A timing link keeps the two jaws of a grab moving together. This part is its body, joining the two eyes.

- Eyes: steel rings 80 mm in outside diameter and 56 mm long, with parallel axes 628.4 mm apart. The part is fixed to them and centred on their length.
- Load when one jaw is blocked: up to 141 kN of push or 120 kN of pull, along the line between the eyes.
- The eyes turn on pins, so they hold the part upright but don't stiffen it in the plane of swing.
- Room: within the eyes' 56 mm length and 80 mm height. Hoses roll alongside.
- Outdoors, wet and dirty.
- 150 a year.

The push decides the size, since a long bar buckles before it tears. I take it as pinned at both ends over 628 mm, which is cautious in its thin direction. A section 50 mm deep and 25 mm thick buckles at 342 kN, 2.4 times the load. At 20 mm thick it would be 175 kN, only 1.2 times. Plain compression is 141,000 / 1,250 = 113 MPa, so ordinary S355 is strong enough, and it welds well to the eyes.

A straight bar is all it needs to be, plasma cut from plate. Each end is a saddle, cut 0.4 mm larger in diameter than the eye for fit-up. It holds nearly the full 50 mm depth against the ring and sets the distance between the eyes in the jig. The seam runs right round each end, about 148 mm. With a throat of 8 mm it sees 119 MPa, close to the bar itself.

The model, in CadQuery:

```python
"""Link bar."""

import math
import cadquery as cq

PIVOT_X, PIVOT_Z = 315, 540
CRANK = (-60, 54)                       # cylinder pin, on both jaws
LOW_CRANK = (47, -65)                   # timing link pin on the narrow jaw
FIT_UP = 0.2                            # gap between cut plates that are welded
LINK_EYE_D = 80
LINK_W, LINK_T = 50, 25
BASE_PIN = (PIVOT_X + CRANK[0], PIVOT_Z + CRANK[1])
LINK_PIN = (-PIVOT_X - LOW_CRANK[0], PIVOT_Z + LOW_CRANK[1])
LINK_L = math.dist(BASE_PIN, LINK_PIN)

x = LINK_EYE_D / 2 - 7

eyes = (
    cq.Workplane("XY")
    .pushPoints([(0, 0), (LINK_L, 0)])
    .circle(LINK_EYE_D / 2 + FIT_UP)
    .extrude(LINK_T, both=True)
)

result = (
    cq.Workplane("XY")
    .center(LINK_L / 2, 0)
    .box(LINK_L - 2 * x, LINK_W, LINK_T)
    .cut(eyes)
)
```
